I need a small block that backs the front corner of an upright side plate, where it stands on the saddle's base. The side plate has its own screws, so the block carries no rated load.

Measure from the corner where the side plate's inner face, the base's top and the base's front edge meet. The base has two 11 mm holes, 15 and 40 mm from the side plate and 12.5 mm behind the front edge. M10 screws come up through them and stand 18 mm proud. A foot bar begins 27 mm behind the front edge.

A beam slides overhead, its underside 50 mm above the base. A stop block under it passes 85 mm from the side plate and further out, down to 15 mm above the base. Spray mist settles here. 30 a year.

The moving parts overhead decide this shape. I use 45 x 25 mm aluminium flat bar, sawn 85 mm long. The 45 mm height stays 5 mm under the beam, and the 25 mm thickness leaves 2 mm to the foot bar.

A square end would stand right at the edge of the passing stop block's path. So that end is mitred, from 85 mm at the base to 45 mm at the top. At the stop block's lowest level, 15 mm up, this leaves 13 mm of air.

Two M10 threads, 20 mm deep, take the screws from below. Their play in the 11 mm holes lets the block be pushed against the side plate before they are tightened. The bar is tumbled and anodised, with the threads masked.

The part in CadQuery (millimetres):

```python
"""Shoulder."""

import math
import cadquery as cq

PITCH = {4: 0.7, 5: 0.8, 6: 1, 8: 1.25, 10: 1.5, 12: 1.75, 16: 2, 20: 2.5}
SHOULDER_OUTLINE, SHOULDER_T, SHOULDER_XS = [(0, 0), (85, 0), (45, 45), (0, 45)], 25, (15, 40)


def tapped(m, depth, pitch=None):
    """A blind thread, drilled three pitches deeper."""
    pitch = pitch or PITCH[m]
    r = core(m, pitch) / 2
    drilled = depth + 3 * pitch
    tip = drilled + r / math.tan(math.radians(59))
    return (
        cq.Workplane("XZ")
        .polyline([(0, 0), (m / 2, 0), (m / 2, depth), (r, depth), (r, drilled), (0, tip)])
        .close()
        .revolve(360, (0, 0, 0), (0, 1, 0))
    )


def core(m, pitch):
    return round(m - pitch + (0.01 if m < 10 else -0.01), 1)


shoulder = cq.Workplane("XZ").polyline(SHOULDER_OUTLINE).close().extrude(-SHOULDER_T)
for x in SHOULDER_XS:
    shoulder = shoulder.cut(tapped(10, 20).translate((x, SHOULDER_T / 2, 0)))

result = shoulder
```
